- Carries the electronics in a drone's nose and steadies the nose's flanks.
- Datum: lower front edge of a 60 mm square cross beam, on the centreline; F is forward, U up, S to each side.
- Beam threads: M4 at U 26, S 26.
- Nose flanks: 2.5 mm thick, closing in by 12 degrees toward the front. M3 screws come through their outer faces at F 61, U 45, S 101, square to the flank; a 1.5 mm washer lies between flank and tray. Two posts, 13.6 mm thick at the foot, stand at F 132.5, S 71.
- Circuit board: M3 at F 76 and 118, S 57.
- Flight controller on soft mounts: M3 at F 31 and 59, S 28.
- Two radio units: M3 at F 19 and 71, S 50.
- Two aerials hang below at F 45, S 72, on M8 x 1 studs 5 mm long, from U 6. Each needs earthed metal round its foot.
- Leads pass down in the middle, near F 18.
- Under 0.5 kg in all; constant vibration. 400 a year.

The aerials want earthed metal and everything else wants one flat floor, so this is a sheet tray: 5052-H32, 3 mm, laser cut with three bends. That alloy bends without cracking. The aerials' seats must be masked from the anodising, because an anodised face would insulate.

The floor's underside lies at U 6 and it reaches forward to F 125, just short of the posts. A flange 76 mm wide turns up at the rear and takes two M4 screws into the beam. That alone would leave the front to nod. An ear 16 mm wide therefore turns up on each side, parallel to the nose's flank, with an M3 thread for the flank's screw. The tray and the nose then brace each other.

In 3 mm of sheet an M3 thread has six turns, enough for units this light, so they are all screwed in from above without nuts. The aerials' M8 x 1 threads have three turns. Two 3 mm leads pass down through the floor. In constant vibration a bare laser-cut edge would chafe them, so they run in a rubber grommet with an 8 mm bore, in a 12 mm hole. It is a stock size for 3 mm sheet, and goes in before the leads.

CAD program (FreeCAD, mm):

```python
"""Avionics tray, drawn from the drone's own origin: F = -245 - y, U = z - 508, and S is x to either side."""

import math

import FreeCAD as App
import Part
from FreeCAD import Vector

SIDES = (1, -1)
WALL = 2.5  # mouldings
FRONT_ROOT = (175, -215, 538)
BEAM = 60
BEAM_FRONT = FRONT_ROOT[1] - BEAM / 2
SEAM = 553
NOSE_FRONT = -392
NOSE_BACK = -178
NOSE_PLAN = [(83, NOSE_FRONT, 16), (104, -293, 6), (172, -293, 16), (172, -150, 16), (130, -150, 14), (130, NOSE_BACK, 4)]
SEAM_SCREW_Y = -306
TRAY_Z, TRAY_T, TRAY_FRONT, TRAY_SCREW_X, TRAY_SCREW_Z, TRAY_BACK_W = 514, 3, -370, 26, 534, 76
BOARD_Y = -342
BOARD_HOLES = [(x, y) for x in (-57, 57) for y in (-21, 21)]
MODULE_Y, MODULE_SCREW_X, RADIO_X, RADIO_SCREW = -290, 28, 50, 26
GEL_Y = (-14, 14)
LINK_THREAD = 8
LINK_NOSE_X = 72

UP = Vector(0, 0, 1)
DOWN = Vector(0, 0, -1)
TO_FRONT = Vector(0, -1, 0)

CHEEK = Vector(*NOSE_PLAN[1][:2], 0) - Vector(*NOSE_PLAN[0][:2], 0)  # the nose's flank, in plan
CHEEK_X = NOSE_PLAN[0][0] + CHEEK.x * (SEAM_SCREW_Y - NOSE_FRONT) / CHEEK.y
# each screw's point on the flank, and the way out of the flank
SEAM_SCREWS = [(Vector(side * CHEEK_X, SEAM_SCREW_Y, SEAM), Vector(side * CHEEK.y, -CHEEK.x, 0).normalize()) for side in SIDES]
NOSE_LINKS = [Vector(side * LINK_NOSE_X, MODULE_Y, TRAY_Z) for side in SIDES]


def outline(corners):
    """A face through corners (x, y) or (x, y, radius)."""
    points, ends = [Vector(c[0], c[1], 0) for c in corners], []
    for k, (p, c) in enumerate(zip(points, corners)):
        r = c[2] if len(c) > 2 else 0
        if not r:
            ends.append((p, None, p))
            continue
        a = (points[k - 1] - p).normalize()
        b = (points[(k + 1) % len(points)] - p).normalize()
        half = a.getAngle(b) / 2
        ends.append((p + a * (r / math.tan(half)), p + (a + b).normalize() * (r / math.sin(half) - r), p + b * (r / math.tan(half))))
    edges = []
    for (start, middle, end), following in zip(ends, ends[1:] + ends[:1]):
        if middle is not None:
            edges.append(Part.Arc(start, middle, end).toShape())
        if (following[0] - end).Length > 1e-6:
            edges.append(Part.LineSegment(end, following[0]).toShape())
    return Part.Face(Part.Wire(edges))


def both(half):
    """Corners of the +x half, followed by their mirror images."""
    return [*half, *[(-c[0], *c[1:]) for c in reversed(half)]]


def bore(start, direction, d, depth):
    """A hole that starts at a point and runs along the direction."""
    return Part.makeCylinder(d / 2, depth, start, direction)


def elbow(inside, thickness, run, rise):
    """Section of sheet that lies on z = 0, and turns up with its outer face at x = 0."""
    return [(0, 0, inside + thickness), (run, 0), (run, thickness), (thickness, thickness, inside), (thickness, rise), (0, rise)]


def bracket(section, origin, inward, width):
    """A bent sheet: the section's x runs inward from the origin, its y runs up, and the width is centred."""
    solid = outline(section).extrude(Vector(0, 0, width))
    solid.translate(Vector(0, 0, -width / 2))
    frame = App.Placement(origin, App.Rotation(inward, UP, inward.cross(UP), "XYZ"))
    return solid.transformed(frame.toMatrix())


SEAM_PAD = 1.5
EAR_GAP, EAR_W = WALL + SEAM_PAD + 0.2, 16  # the tray's ears stand this far inside the nose's flanks
GEL_MOUNTS = [(side * MODULE_SCREW_X, MODULE_Y + y) for side in SIDES for y in GEL_Y]
TRAY_HOLES = [(x, BOARD_Y + y) for x, y in BOARD_HOLES] + GEL_MOUNTS + [(side * RADIO_X, MODULE_Y + y) for side in SIDES for y in (-RADIO_SCREW, RADIO_SCREW)]

plate = outline(both([(72, TRAY_FRONT, 5), (86, SEAM_SCREW_Y + 2, 0), (86, -262, 5), (TRAY_BACK_W / 2, -256, 0), (TRAY_BACK_W / 2, BEAM_FRONT - 6, 0)]))
plate.translate(Vector(0, 0, TRAY_Z))
tray = plate.extrude(Vector(0, 0, TRAY_T))

brackets = [bracket(elbow(TRAY_T, TRAY_T, 8, TRAY_SCREW_Z + 8 - TRAY_Z), Vector(0, BEAM_FRONT, TRAY_Z), TO_FRONT, TRAY_BACK_W)]
for point, outward in SEAM_SCREWS:
    foot = point - outward * EAR_GAP + Vector(0, 0, TRAY_Z - SEAM)
    brackets.append(bracket(elbow(TRAY_T, TRAY_T, 20, SEAM + 7 - TRAY_Z), foot, outward * -1, EAR_W))
tray = tray.multiFuse(brackets).removeSplitter()

holes = [bore(Vector(0, -263, TRAY_Z), UP, 12, TRAY_T)]  # way down for the leads, in a rubber grommet 12 x 8
holes += [bore(point - outward * EAR_GAP, outward * -1, 3, TRAY_T) for point, outward in SEAM_SCREWS]  # M3
holes += [bore(Vector(side * TRAY_SCREW_X, BEAM_FRONT, TRAY_SCREW_Z), TO_FRONT, 4.5, TRAY_T) for side in SIDES]
holes += [bore(Vector(x, y, TRAY_Z + TRAY_T), DOWN, 3, TRAY_T) for x, y in TRAY_HOLES]
holes += [bore(point, UP, LINK_THREAD, TRAY_T) for point in NOSE_LINKS]  # M8 x 1
tray = tray.cut(holes)

result = tray
Part.show(result)
```
